The bell is the top of an outrunner's rotor: it joins shaft, magnet ring and propeller. Heights are from the motor's mounting face. The steel shaft's seat is 7.034 to 7.043 mm across, above a collar that ends at 28 mm. The propeller's flat hub, 23 mm across, is clamped down at 32.5 mm. A steel ring of 45.4 mm bore and 49 mm outside diameter hangs below 26 mm. Inside it are glued 14 magnets, each spanning 19 degrees and 1.4 mm thick, with their upper ends at 24 mm; they need even spacing. The fixed stator core is 42 mm across and reaches 24 mm high; its windings reach 26.8 mm within a 40 mm circle and need cooling air. Torque peaks at 1.5 N m and speed at 11,250 rpm. Make 1,200 a year.

The press fit picks the alloy. A seat 0.043 mm oversize in a 7 mm bore gives about 245 MPa of pressure and 295 MPa of hoop stress, together equivalent to about 470 MPa. Aluminium 6061 would yield at about 275 MPa; 7075-T6 stands about 500, so the margin is small.

The bell is turned from both sides and its bore reamed. The underside lies at 28 mm, on the shaft's collar and 1.2 mm above the windings. The top rises to a 20 mm face for the propeller.

A spigot of 45.36 mm centres the steel ring with a thin film of glue. It reaches down to 22 mm, and its 43 mm bore clears the stator core by 0.5 mm all round. Fourteen seats milled 2 mm into its end, each 19.3 degrees wide, space the magnets and stop them at 24 mm. Six windows between spokes 6.5 mm wide let air through. They begin 11.5 mm from the axis, so the hub round the press fit stays whole. The bell is tumbled and anodised with the bore plugged.

The model, in build123d:

```python
"""Rotor bell. The teeth of its spigot space the magnets, which seat between them"""

import math
from build123d import *

MOTOR_D, MOTOR_HIGH = 49, 32.5
BEARING_W = 5
BEARING_Z = (4, 20)
STACK_Z = 10
STACK = 14
POLES = 14
MAGNET_ARC = 19
MAGNET_SLOT_ARC = 19.3
RING_Z = (5.8, 26)
RING_BORE = 45.4                                # leaves enough steel behind the magnets to carry their flux unsaturated
BELL_SPIGOT, BELL_BORE, BELL_RIM_Z, BELL_SEAT_D = 4, 43, 28.5, 20
SPOKES, SPOKE_W, WINDOW_R, WINDOW_FLOOR = 6, 6.5, 11.5, 26.8
SHAFT_PRESS_D = 7
COLLAR_T = 3
TOWER_TOP = BEARING_Z[1] + BEARING_W
HUB_Z = TOWER_TOP + COLLAR_T


def outline(points, radius=0):
    """A closed outline; a third number at a point is that corner's own radius."""
    if sum(a[0] * b[1] - a[1] * b[0] for a, b in zip(points, [*points[1:], points[0]])) < 0:
        points = points[::-1]
    with BuildSketch() as sketch:
        Polygon(*[p[:2] for p in points], align=None)
        for p in points:
            if r := p[2] if len(p) > 2 else radius:
                fillet(sketch.vertices().sort_by_distance((p[0], p[1], 0))[0], r)
    return sketch.sketch


def turned(profile):
    """The solid of revolution about z of a list of (diameter, z); a third number is that corner's radius."""
    section = Plane.XZ * outline([(d / 2, *rest) for d, *rest in profile])
    with BuildPart() as part:
        revolve(section, Axis.Z)
    return part.part


BELL_OUTSIDE = [(RING_BORE - 0.64, RING_Z[1] - BELL_SPIGOT), (RING_BORE - 0.04, RING_Z[1] - BELL_SPIGOT + 0.3), (RING_BORE - 0.04, RING_Z[1]), (MOTOR_D, RING_Z[1]), (MOTOR_D, BELL_RIM_Z),
                (MOTOR_D - 3, BELL_RIM_Z + 1.5), (BELL_SEAT_D + 1.6, MOTOR_HIGH - 0.8), (BELL_SEAT_D, MOTOR_HIGH)]
BELL_INSIDE = [(SHAFT_PRESS_D, MOTOR_HIGH), (SHAFT_PRESS_D, HUB_Z + 0.3), (SHAFT_PRESS_D + 0.6, HUB_Z), (BELL_BORE, HUB_Z), (BELL_BORE, RING_Z[1] - BELL_SPIGOT)]


def sector(r0, r1, count, bar, radius):
    """One of count openings between the radii, with bars of that width between them."""
    half = math.pi / count
    apex = bar / 2 / math.sin(half)
    wedge = outline([(apex, 0), (apex + 2 * r1 * math.cos(half), -2 * r1 * math.sin(half)), (apex + 2 * r1 * math.cos(half), 2 * r1 * math.sin(half))])
    with BuildSketch() as sketch:
        Circle(r1)
        Circle(r0, mode=Mode.SUBTRACT)
        add(wedge, mode=Mode.INTERSECT)
        fillet([v for v in sketch.vertices() if abs(v.Y) > 0.01], radius)
    return sketch.sketch


def bell_window():
    """Open at the rim."""
    return sector(WINDOW_R, MOTOR_D / 2 + 4, SPOKES, SPOKE_W, 2.6)


def magnet_slot():
    """The flanks are radial, like the magnet's."""
    slope = math.tan(math.radians(MAGNET_SLOT_ARC / 2))
    r0, r1 = BELL_BORE / 2 - 1, RING_BORE / 2 + 1
    return outline([(r0, -slope * r0), (r1, -slope * r1), (r1, slope * r1), (r0, slope * r0)])


blank, window, slot = turned(BELL_OUTSIDE + BELL_INSIDE), bell_window(), magnet_slot()
with BuildPart() as part:
    add(blank)
    with BuildSketch(Plane.XY.offset(WINDOW_FLOOR)), PolarLocations(0, SPOKES):
        add(window)
    extrude(amount=MOTOR_HIGH - WINDOW_FLOOR, mode=Mode.SUBTRACT)
    with BuildSketch(Plane.XY.offset(STACK_Z + STACK)), PolarLocations(0, POLES, start_angle=MAGNET_ARC / 2):
        add(slot)
    extrude(amount=-BELL_SPIGOT, mode=Mode.SUBTRACT)

result = part.part
```
